- One of two discs that roll inside a ring of pins in a robot gearbox and creep back one lobe an orbit.
- Pins: 40, each 8 mm thick, on a 200 mm circle.
- Three cranks, 52.5 mm from the centre and 120 degrees apart, move the disc round a 2 mm radius, 585 times a minute. Their rollers run directly in the disc, on a 50 mm diameter.
- Three posts pass through, midway between the cranks: sides 34 mm from the crank radii, outer radius 79 mm, corners 8 mm.
- A 42 mm shank turns in the centre.
- Both discs share 32 mm of width and run in opposite phase on the same cranks.
- Each carries 784 N m at the rating and 3,920 N m in an emergency stop, with up to 43 kN on one crank.
- Greased; play must be a few micrometres.
- 10,000 a year.

Rollers and pins run straight on this part, so it needs a hard skin on a tough core: 16MnCr5, forged, machined, case hardened and ground.

It has 39 lobes, one fewer than the pins. The driving flanks run 0.001 mm off the nominal curve and the tips 0.01 mm clear. Each root is relieved about 0.6 mm below the pin's reach, so the grinding wheel can run out where no pin touches.

A root lies a quarter pitch off the crank bores. Turned over, the same disc is half a pitch on, which is the opposite phase, so one design fills both places.

The windows keep 3 mm from the posts, 1 mm more than the orbit. They leave 6 mm beside each crank bore and over 11 mm of rim. The 47 mm centre hole clears the shank by 23.5 - 2 - 21 = 0.5 mm and leaves 4 mm of wall to the crank bores. At 15.9 mm wide, two discs fit in 32 mm with 0.2 mm to spare.

CAD program (build123d, mm):

```python
"""Cycloid disc."""

import math
from build123d import *

LAND_W = 32  # the width that both discs share
EDGE = 0.5  # chamfer of the crank bores
LEAD = 1  # chamfer of the centre hole
MODULE = 2.5
GEAR_TEETH, PINION_TEETH = 30, 12
CRANKS = 3
CRANK_R = MODULE * (GEAR_TEETH + PINION_TEETH) / 2
CRANK_START = 90
POST_START = CRANK_START - 180 / CRANKS
PINS, PIN_CIRCLE, PIN_D = 40, 200, 8
LOBES = PINS - 1
THROW = 2
LOBE_SHIFT = 0.02  # the lobes are traced from a smaller pin circle with thinner pins: the tips run 0.01 clear
FLANK_PLAY = 0.001  # where the flanks drive
LOBE_INSET = PIN_D / 2 + FLANK_PLAY - LOBE_SHIFT * math.sqrt(1 - (2 * THROW * PINS / PIN_CIRCLE) ** 2)
LOBE_START = CRANK_START + 180 + 90 / LOBES  # a root lies a quarter pitch off the bores, so a disc turned over is in opposite phase
FLANK_FROM = 0.1  # of a pitch from the root; from here to the tip the flank is convex
FOOT_L, ROOT_RELIEF_R = 0.6, 3.5
LOBE_EDGE = 0.4  # lead-in for the pins
DISC_W, DISC_BORE = LAND_W / 2 - 0.1, 47
SPOKE_W, WINDOW_D, WINDOW_CORNER = 62, 164, 11
CAGE_D = 50


def polar(radius, angle):
    return radius * math.cos(math.radians(angle)), radius * math.sin(math.radians(angle))


CRANK_AT = [polar(CRANK_R, CRANK_START + 360 / CRANKS * k) for k in range(CRANKS)]


def half_section(points, rounds=()):
    """A sketch to revolve about z, from (radius, z) corners; a third number chamfers that corner, and rounds lists (radius, z, fillet)."""
    with BuildSketch() as sketch:
        with BuildLine():
            Polyline([p[:2] for p in points], close=True)
        make_face()
        for r, z, size in (p for p in points if len(p) == 3):
            chamfer(sketch.vertices().sort_by_distance((r, z, 0))[0], size)
        for r, z, size in rounds:
            fillet(sketch.vertices().sort_by_distance((r, z, 0))[0], size)
    return Plane.XZ * sketch.sketch


def cut_round(places, points, rounds=()):
    """Takes a turned shape, given as (radius, z) from the axis back to the axis, out of the part at each place."""
    tool = Solid.revolve(half_section(points, rounds).face(), 360, Axis.Z)
    with Locations(*places):
        add(tool, mode=Mode.SUBTRACT)


def through_hole(d, z0, z1, edge=EDGE):
    """The half section of a through hole with both mouths chamfered."""
    return [(0, z0), (d / 2 + edge, z0), (d / 2, z0 + edge), (d / 2, z1 - edge), (d / 2 + edge, z1), (0, z1)]


def sector(spoke, d, corner):
    """What lies between two neighbouring spokes and inside a circle, about +x, with round corners."""
    apex = spoke / 2 / math.sin(math.pi / CRANKS)
    spread = 180 / CRANKS - math.degrees(math.asin(spoke / d))
    with BuildSketch() as sketch:
        with BuildLine():
            Polyline(polar(d / 2, spread), (apex, 0), polar(d / 2, -spread))
            ThreePointArc(polar(d / 2, -spread), (d / 2, 0), polar(d / 2, spread))
        make_face()
        fillet(sketch.vertices(), corner)
    return sketch.sketch


def window_outline():
    return sector(SPOKE_W, WINDOW_D, WINDOW_CORNER)


def lobe_point(t, inset=LOBE_INSET):
    """The curve that the pins' centres trace on a disc, moved inward by inset; t counts lobes from a root. Gives the point and its tangent."""
    a, radius = 2 * math.pi * t / LOBES, PIN_CIRCLE / 2 - LOBE_SHIFT
    centre = Vector(math.cos(a), math.sin(a)) * radius - Vector(math.cos(PINS * a), math.sin(PINS * a)) * THROW
    along = (Vector(-math.sin(a), math.cos(a)) * radius - Vector(-math.sin(PINS * a), math.cos(PINS * a)) * THROW * PINS).normalized()
    return (centre + Vector(-along.Y, along.X) * inset).rotate(Axis.Z, LOBE_START), along.rotate(Axis.Z, LOBE_START)


def lobe_foot(k, way):
    """Where the flank on one side (way = 1 or -1) of root k runs out into its relief."""
    point, along = lobe_point(k + way * FLANK_FROM)
    return point - along * way * FOOT_L


steps = [FLANK_FROM, 0.125, 0.155, 0.19, 0.23, 0.28, 0.34, 0.41]
steps += [0.5] + [1 - t for t in reversed(steps)]
with BuildPart() as disc:
    with BuildSketch():
        with BuildLine():
            for k in range(LOBES):
                RadiusArc(lobe_foot(k, -1), lobe_foot(k, 1), ROOT_RELIEF_R)
                lobe = Spline([lobe_point(k + t)[0] for t in steps], tangents=[lobe_point(k + t)[1] for t in (steps[0], steps[-1])], tangent_scalars=(1, 1))
                Line(lobe_foot(k, 1), lobe @ 0)
                Line(lobe @ 1, lobe_foot(k + 1, -1))
        make_face()
    extrude(amount=DISC_W / 2, both=True)
    chamfer(disc.faces().filter_by(Plane.XY).edges(), LOBE_EDGE)
    # windows for the posts
    with BuildSketch():
        with PolarLocations(0, CRANKS, POST_START):
            add(window_outline())
    extrude(amount=DISC_W, both=True, mode=Mode.SUBTRACT)
    cut_round([(0, 0)], through_hole(DISC_BORE, -DISC_W / 2, DISC_W / 2, LEAD))
    cut_round(CRANK_AT, through_hole(CAGE_D, -DISC_W / 2, DISC_W / 2))

result = disc.part
```
